Background: the floor of a greased gear case on a machinery skate, close above gritty concrete. Datum: floor at the skate's centre, x outward, y along, z up, in mm.

- It bears at z 17 on a wall (x 144 to 156), a tie (x 185 to 204, y ±10) and end plates (y ±186 to 196).
- M4 threads at x 148.5, y ±65 and ±160, and at x 197, y 0 and ±191.
- It holds a foam gasket frame, 36.5 x 380 outside, centred at x 170.25, 4 wide and 3 high, to be squeezed to 2. Its outer long side seals against 3 mm shields, x 185 to 188, and the rubber hub seals in their slots, which all end at z 17.
- Two gears at y ±85.3, x 158 to 182, or 157 to 181 when their wheels have taken up their end play, turn down to z 12.5.
- Treads begin at x 192, or at 191 when their wheels have taken up 1 of end play. Near y ±85 they bulge up to 3.6 toward the pan.
- A guard's edge lies at x 141.5.
- Nothing below z 7.
- Light and rust-free. 400 a year.

The gears reach 4.5 mm below the face that the pan closes, so a flat plate will not do. The pan is milled from 8 mm 6061-T6, which is light and does not rust. At 400 a year no casting tool is needed.

The flange is 4 thick. A keel, x 153 to 186, goes down to z 9, and two sumps of 28.5 x 50 are milled into it. Their floors at z 11.5 clear the teeth by 1 and are 2.5 thick.

The gasket lies in a seat 2 deep, so it is squeezed by a third exactly when the metal faces meet. All seven screws stand outside it, three of them in ears that reach to x 204.

The flange's edge at x 190 would be hit by a bulging tread. Beside each wheel it is cut back to 187 over 60 mm, which leaves 5, and 4 when the wheel has taken up its end play. A tread that bulges by 3.6 then clears the edge by 0.4. An edge at 188 would leave only 3 at worst, and be hit by 0.6. The soft gasket stands 1.5 proud there; it may be brushed, but 2.5 of its width still lie on metal. The keel stands 6 away, or 5 at worst, and its ends are chamfered by 2.

The model, in OpenSCAD:

```openscad
// Gear pan.
// Closes the gear case from below. It bears on the inner wall, and with three ears on the tie and the end plates; its keel runs under the gears, and stands back from the treads.

$fn = 96;
eps = 0.01;

BODY_Y = 196;
DECK_X = 185;
PLATE_T = 10;
BELLY_X = [204, 240];  // the end plates are deeper between the wheels
BAY_Y = BODY_Y - PLATE_T;
WALL_T = 12;
INNER_X = 144;
INNER_BOTTOM = 17;
COVER_SCREW_Y = BODY_Y - PLATE_T / 2;
CLEAR = 4.5;
PINION_RISE = 6;
MODULE = 3;
GEAR_TEETH = 33;
PINION_TEETH = 24;
AXLE_Y = sqrt(pow(MODULE * (GEAR_TEETH + PINION_TEETH) / 2, 2) - pow(PINION_RISE, 2));
SHIELD_T = 3;

PAN_X = [142, 190];
PAN_T = 4;
PAN_CORNER = 3;
EAR_W = 16;

// its screws, all outside the gasket
PAN_WALL_X = 148.5;
PAN_WALL_Y = [-160, -65, 65, 160];
EAR_X = 197;
EAR_Y = [-COVER_SCREW_Y, 0, COVER_SCREW_Y];

// a sump under each gear
KEEL_X = [153, 186];
KEEL_Y = 146;
KEEL_H = 4;
KEEL_EDGE = 2;
SUMP_L = 50;
SUMP_FLOOR = 2.5;
SUMP_CORNER = 5.5;

// in the pan's edge beside each tread, which bulges and shears toward it in a loaded turn
RELIEF_DEPTH = 3;
RELIEF_L = 60;
RELIEF_CORNER = 1;

GASKET_W = 4;
GASKET_SEAT = 2;
GASKET_CORNER = 3.5;
PAN_Z = INNER_BOTTOM - PAN_T;
KEEL_Z = PAN_Z - KEEL_H;
SUMP_X = [INNER_X + WALL_T, DECK_X + (SHIELD_T - GASKET_W) / 2];
SUMP_W = SUMP_X[1] - SUMP_X[0];
SUMP_MIDDLE = (SUMP_X[0] + SUMP_X[1]) / 2;
GASKET_SIZE = [SUMP_W + 2 * GASKET_W, 2 * (BAY_Y + GASKET_W)];
SIDES = [1, -1];

PAN_SCREWS = [
    for (y = PAN_WALL_Y) [PAN_WALL_X, y],
    for (y = EAR_Y) [EAR_X, y]
];

module rounded_rectangle(w, h, r) {
    offset(r = r)
        square([w - 2 * r, h - 2 * r], center = true);
}

// A rounded rectangle, extruded from z0 to z1.
module slab(w, h, r, z0, z1, at = [0, 0]) {
    translate([at[0], at[1], z0])
        linear_extrude(z1 - z0)
            rounded_rectangle(w, h, r);
}

module pan_outline() {
    difference() {
        offset(r = -PAN_CORNER) offset(delta = PAN_CORNER)
            offset(r = PAN_CORNER) offset(delta = -PAN_CORNER)
                union() {
                    translate([PAN_X[0], -BODY_Y])
                        square([PAN_X[1] - PAN_X[0], 2 * BODY_Y]);
                    for (k = [-1, 0, 1])
                        translate([PAN_X[0], k * (BODY_Y - EAR_W / 2) - EAR_W / 2])
                            square([BELLY_X[0] - PAN_X[0], EAR_W]);
                }
        for (s = SIDES)
            translate([PAN_X[1], s * AXLE_Y])
                rounded_rectangle(2 * RELIEF_DEPTH, RELIEF_L, RELIEF_CORNER);
    }
}

module keel() {
    translate([KEEL_X[0], 0, 0])
        rotate([90, 0, 90])
            linear_extrude(KEEL_X[1] - KEEL_X[0])
                polygon([
                    [-KEEL_Y + KEEL_EDGE, KEEL_Z],
                    [KEEL_Y - KEEL_EDGE, KEEL_Z],
                    [KEEL_Y, KEEL_Z + KEEL_EDGE],
                    [KEEL_Y, PAN_Z + eps],
                    [-KEEL_Y, PAN_Z + eps],
                    [-KEEL_Y, KEEL_Z + KEEL_EDGE]
                ]);
}

module gear_pan() {
    difference() {
        union() {
            translate([0, 0, PAN_Z])
                linear_extrude(PAN_T)
                    pan_outline();
            keel();
        }
        slab(GASKET_SIZE[0], GASKET_SIZE[1], GASKET_CORNER,
             INNER_BOTTOM - GASKET_SEAT, INNER_BOTTOM + eps, [SUMP_MIDDLE, 0]);
        for (s = SIDES)
            slab(SUMP_W, SUMP_L, SUMP_CORNER,
                 KEEL_Z + SUMP_FLOOR, INNER_BOTTOM + eps, [SUMP_MIDDLE, s * AXLE_Y]);
        for (p = PAN_SCREWS)
            translate([p[0], p[1], PAN_Z - eps])
                cylinder(d = CLEAR, h = PAN_T + 2 * eps);
    }
}

gear_pan();
```
